Both legs of a 25 kg walking robot meet its turning torso at this part, of which 100 a year are needed, one per robot. From the middle of the hip axis (x left, y back, z up), each hip drive is Ø77 and 57 long, faces outward at x = ±59.5, has six M3 threads on a 69 mm circle and turns a Ø54 boss; above, the waist's hub and inner bearing ring rest at z = 57 on a Ø64.5 face, with six M4 screws on a 40 mm circle driven from below and two 5 mm dowels at (±17.3, −10). A Ø91 ring on the torso turns down to z = 54, a cable trough of radius 46 to 60 stands at z = 53, held by four M3 screws at (±46, ±26), and shells are screwed on below with M4 screws at (±26, ±30). Each hip can load its face with 70 N m about x and 50 N m about y, and the legs swing inward below.

Hip loads reach the waist from both sides, so the frame is a closed ring round the two drives, milled from one block of 7075-T6, 80 mm deep and open front and back.

The side walls are 5 mm thick, each with a Ø55 opening and six countersunk holes. If all 50 N m ran up one wall, its full 5 × 80 mm section above the drive's screws would see 150 MPa. At mid-height the opening and two of the countersunk holes leave at most 18 mm of width, which would see some 790 MPa under all of it, far over the yield point of about 480 MPa. But the moment enters the wall through the drive's two upper and two lower screws, 60 mm apart in height, with some 420 N each. Halfway between them the wall therefore carries 25 N m and sees some 390 MPa, which leaves a margin of only 1.2 to yield. The deck is 10 mm thick, as it gathers both sides' loads, with two small windows for weight. Its top at z = 53 stays 1 mm under the turning ring, and a Ø64.5 boss rises from it to the bearing.

The floor is 5 mm thick. A 102 × 50 mm opening in it lets a driver reach the waist's screws before the hip drives go in. Between their backs 5 mm remain. The lower corners are drawn in where the legs swing, which thins the wall there to 2.2 mm; the sum above asks nothing of them.

The model, in OpenSCAD:

```openscad
// Pelvis frame.

$fn = 96;
eps = 0.01;

HIP_X = 102;
WAIST_UP = 57;  // hip axis to the underside of the waist bearing
CLEAR = [[3, 3.4], [4, 4.5]];
SUNK_HEAD = 2.24;  // ISO 10642 head, in diameters
PRESS = 0.02;

// Large drive
OD = 77;
OUT_PCD = 40;
BOSS = 54;
MOUNT_PCD = OD - 8;

HIP_REACH = 42.5;
HIP_WALL = 5;
CLAMP_RING_T = 3;
KNEE_DOWELS = [210, 330];
PELVIS_X = HIP_X - HIP_REACH + HIP_WALL;
PELVIS_Y = 40;
DECK = 43;
DECK_TOP = WAIST_UP - CLAMP_RING_T - 1;
FRAME_FLOOR = -44;
DECK_WINDOW = [35, 53, 19];
PELVIS_SCREW = [26, -30];
WAIST_SHOULDER = 64.5;
WAIST_DOWEL = [5, 12];
TROUGH_SCREWS = [for (x = [-46, 46], y = [-26, 26]) [x, y]];


module ring(pcd, count, start = 0, z = 0) {
    for (k = [0 : count - 1])
        rotate([0, 0, start + k * 360 / count]) translate([pcd / 2, 0, z]) children();
}

module around(radius, angles) {
    for (a = angles)
        rotate([0, 0, a]) translate([radius, 0, 0]) children();
}

module area(u0, u1, v0, v1, radius) {
    offset(r = radius)
        translate([u0 + radius, v0 + radius])
            square([u1 - u0 - 2 * radius, v1 - v0 - 2 * radius]);
}

module rod(d, z0, z1) {
    translate([0, 0, z0]) cylinder(d = d, h = z1 - z0);
}

// A round hole from z0 to z1, open at both ends.
module bore(d, z0, z1) {
    rod(d, z0 - eps, z1 + eps);
}

module countersunk(d, depth) {
    clear = lookup(d, CLEAR);
    head = SUNK_HEAD * d;
    sink = (head - clear) / 2;
    bore(clear, -depth, 0);
    // the cone runs on past the face at its own 90 degrees
    translate([0, 0, -sink])
        cylinder(d1 = clear, d2 = head + 2 * eps, h = sink + eps);
}

// In a drive's frame: the opening for its output and the six screws of its front face.
module mount_holes(plate) {
    bore(BOSS + 1, 0, plate);
    ring(MOUNT_PCD, 6, 30, plate) countersunk(3, plate);
}

module frame_profile() {
    difference() {
        polygon([
            [-(PELVIS_X - 6.5), FRAME_FLOOR - 5],
            [PELVIS_X - 6.5, FRAME_FLOOR - 5],  // drawn in below, where a leg swings inward
            [PELVIS_X, -33.5],
            [PELVIS_X, DECK_TOP - 2],
            [PELVIS_X - 2, DECK_TOP],
            [-(PELVIS_X - 2), DECK_TOP],
            [-PELVIS_X, DECK_TOP - 2],
            [-PELVIS_X, -33.5]
        ]);
        area(HIP_WALL - PELVIS_X, PELVIS_X - HIP_WALL, FRAME_FLOOR, DECK, 5.2);
    }
}

difference() {
    union() {
        rotate([90, 0, 0])
            linear_extrude(height = 2 * PELVIS_Y, center = true) frame_profile();
        rod(WAIST_SHOULDER, DECK + 1, WAIST_UP);  // carries the waist hub and the bearing's inner ring
    }

    // lets a driver reach the waist's output screws
    translate([0, 0, FRAME_FLOOR - 5 - eps])
        linear_extrude(height = 5 + 2 * eps) area(-51, 51, -25, 25, 12);

    // deck windows
    for (way = [0, 1])
        mirror([way, 0, 0])
            translate([0, 0, DECK - eps])
                linear_extrude(height = DECK_TOP - DECK + 2 * eps)
                    area(DECK_WINDOW[0], DECK_WINDOW[1], -DECK_WINDOW[2], DECK_WINDOW[2], 8.5);

    // hip drives
    for (a = [0, 180])
        rotate([0, 0, a])
            translate([HIP_X - HIP_REACH, 0, 0])
                rotate([0, 90, 0]) mount_holes(HIP_WALL);

    // waist output: bore, screws and dowels
    bore(OUT_PCD - 12, DECK, WAIST_UP);
    ring(OUT_PCD, 6) bore(lookup(4, CLEAR), DECK, WAIST_UP);
    around(OUT_PCD / 2, KNEE_DOWELS) bore(WAIST_DOWEL[0] - PRESS, DECK, WAIST_UP);

    for (p = TROUGH_SCREWS)
        translate(p) bore(3, DECK, DECK_TOP);

    for (x = [-1, 1], y = [-1, 1])
        translate([x * PELVIS_SCREW[0], y * PELVIS_SCREW[1], 0])
            bore(4, FRAME_FLOOR - 5, FRAME_FLOOR);
}
```
